Water collects round the battery on a drone's deck and must not creep between the roof plate and the plastic cover above it. Washers at the cover's screws hold the two 1 mm apart.

From the deck's centre, the cover's opening is 410 long and 392 wide, with corners cut by 20. A channel 200 wide leads from it to the rear edge of the plate, which lies 319 from the centre on all sides. The seal must also close round two sockets, 60 x 20 with 4 mm corners, at 305 to the left and right; these can shift by 1.5. Round each, the cover has an opening 70 x 26, and the plate a notch 63 wide, which starts 293.5 from the centre and is open to the plate's edge. It should hold the cover's edge down as well. It stays outdoors, and 50 are needed a year.

Closed-cell foam tape, 1 mm thick and sticky on both faces, seals the gap and holds the cover's edge in one piece. It is laser-cut, as the outline is large and only 50 are made.

A band 16 wide follows the opening and both sides of the rear channel. It is left open at the rear, where the water runs out. From each flank a tongue 78 wide reaches out to the plate's edge and takes in the socket, so there is no joint between strips to leak.

The socket windows are 59 x 19, half a millimetre tight on every side, so the foam hugs a socket that stands in its middle. At the full 1.5 of shift, one side may part by up to 1 unless the foam follows, which a spray test has to show.

On the outer side of each socket the seal's strip is 4.5 wide. Over a notch that is open to the plate's edge it would hang free, with only the outermost 1 stuck to the cover, and couldn't be relied on. So the plate's designer is asked to close the two notches into windows, 63 x 23 round the sockets' middles, so that a rim 2.5 wide carries the strip. The cover's designer is asked to shrink its two openings to 70 x 24 with 4 mm corners: then 2 of the strip is stuck to the cover, and a socket at its full shift still clears the edge by 0.5. That is a narrow hold, so the spray test has to wet this side too. The seal is drawn for both changes, and closes on this side only with both.

The part in CadQuery (millimetres):

```python
"""Cover seal."""

import cadquery as cq

DECK_SIDE = 660
COVER_SEAL_T, COVER_SEAL_W = 1, 16  # foam tape between upper plate and cover
WELL = (410, 392)
WELL_CUT = 20
WELL_CORNER = 9
REAR_NOTCH = 200
SOCKET = (60, 20, 43)
SOCKET_SEAL, SEAL_GRIP = (78, 38, 2), 0.5
SIDE_SOCKET_Y = 305

SOCKETS = [(0, -SIDE_SOCKET_Y), (0, SIDE_SOCKET_Y)]
PLATE_SIDE = DECK_SIDE - 22


def well():
    """The cover's opening round the top battery, open to the rear."""
    rear = cq.Workplane("XY").box(DECK_SIDE, REAR_NOTCH, COVER_SEAL_T, centered=(False, True, False))
    return (
        cq.Workplane("XY")
        .box(*WELL, COVER_SEAL_T, centered=(True, True, False))
        .edges("|Z")
        .chamfer(WELL_CUT)
        .union(rear)
        .edges("|Z and (not >X)")
        .fillet(WELL_CORNER)
    )


def socket_grips():
    """The seal's windows, a little smaller than the sockets that they hug."""
    width, height = (v - 2 * SEAL_GRIP for v in SOCKET[:2])
    return (
        cq.Workplane("XY")
        .pushPoints(SOCKETS)
        .box(width, height, COVER_SEAL_T, centered=(True, True, False))
        .edges("|Z")
        .fillet(4 - SEAL_GRIP)
    )


def make_cover_seal():
    """Closed-cell tape, adhesive on both faces: it bonds the cover to the upper plate all round the well, and hugs both side sockets.."""
    w, d, notch = (v / 2 + COVER_SEAL_W for v in (*WELL, REAR_NOTCH))
    edge, tongue, r = PLATE_SIDE / 2, SOCKET_SEAL[0] / 2, 4
    tongues = cq.Workplane("XY").box(2 * tongue, 2 * edge, COVER_SEAL_T, centered=(True, True, False))
    rear = cq.Workplane("XY").box(edge, 2 * notch, COVER_SEAL_T, centered=(False, True, False))
    return (
        cq.Workplane("XY")
        .box(2 * w, 2 * d, COVER_SEAL_T, centered=(True, True, False))
        .edges("|Z")
        .fillet(WELL_CUT)
        .union(tongues)
        .union(rear)
        .edges("|Z")
        .filter(lambda e: abs(e.Center().x) < tongue + 1 or abs(e.Center().y) < notch + 1)
        .fillet(r)
        .cut(well())
        .cut(socket_grips())
    )


result = make_cover_seal()
```
